- A 36 mm speaker of 7 g sits face down in a ring inside a toy's head. This part holds it there so that it doesn't rattle.
- Datum: centre of the magnet's back face. The magnet is 16 across.
- Two screw bosses end 2.2 mm behind that face (away from the speaker's front), 24 mm to each side; screws are 2.3 × 8.
- An adhesive foam pad, 20 × 14 × 3 mm, goes between this part and the magnet and is to be pressed to 2.2 mm.
- Load: the foam's steady push, and the speaker's weight when the toy is dropped.
- Indoor use, 100,000 a year.

The boss faces and the foam's pressed thickness lie in one plane, so the clamp can be a flat bar and the screws set the squeeze by themselves. It is 7 mm wide, 1.6 mm thick and 55 mm long over its round ends, with 2.6 mm holes at 48 mm.

In the middle it widens to a 16 mm disc, so the foam is backed over the whole magnet. The foam bends the bar between its screws. Two ribs, 40 mm long and 2 mm high, stiffen it on the side away from the speaker.

ABS is stiff enough for a 7 g speaker. The part is injection moulded with the parting line at the flat face, so one half of the mould is a plain surface there.

The model, in build123d:

```python
"""Speaker clamp. The centre of the magnet's back face is at (0, 33.8, 0), and Y points to the speaker's front."""

from build123d import *

RIB = 1.3
CLEAR_D = 2.6
SPEAKER_SEAT = 39
SPEAKER_H = 5.2
MAGNET_D = 16
CLAMP_X = 24
CLAMP_T = 1.6
PAD_FITTED = 2.2


def facing(y):
    """A plane at this y: its x and y are X and Z, and its normal points to -Y, away from the speaker."""
    return Plane.XZ.offset(-y)


CLAMP_Y = SPEAKER_SEAT - SPEAKER_H - PAD_FITTED

with BuildPart() as clamp:
    with BuildSketch(facing(CLAMP_Y)):
        SlotCenterToCenter(2 * CLAMP_X, 7)
        Circle(MAGNET_D / 2)
        with GridLocations(2 * CLAMP_X, 0, 2, 1):
            Circle(CLEAR_D / 2, mode=Mode.SUBTRACT)
    extrude(amount=CLAMP_T)
    with BuildSketch(facing(CLAMP_Y - CLAMP_T)):
        with GridLocations(0, 4.4, 1, 2):
            Rectangle(2 * CLAMP_X - 8, RIB - 0.2)
    extrude(amount=2, taper=1)

result = clamp.part
```
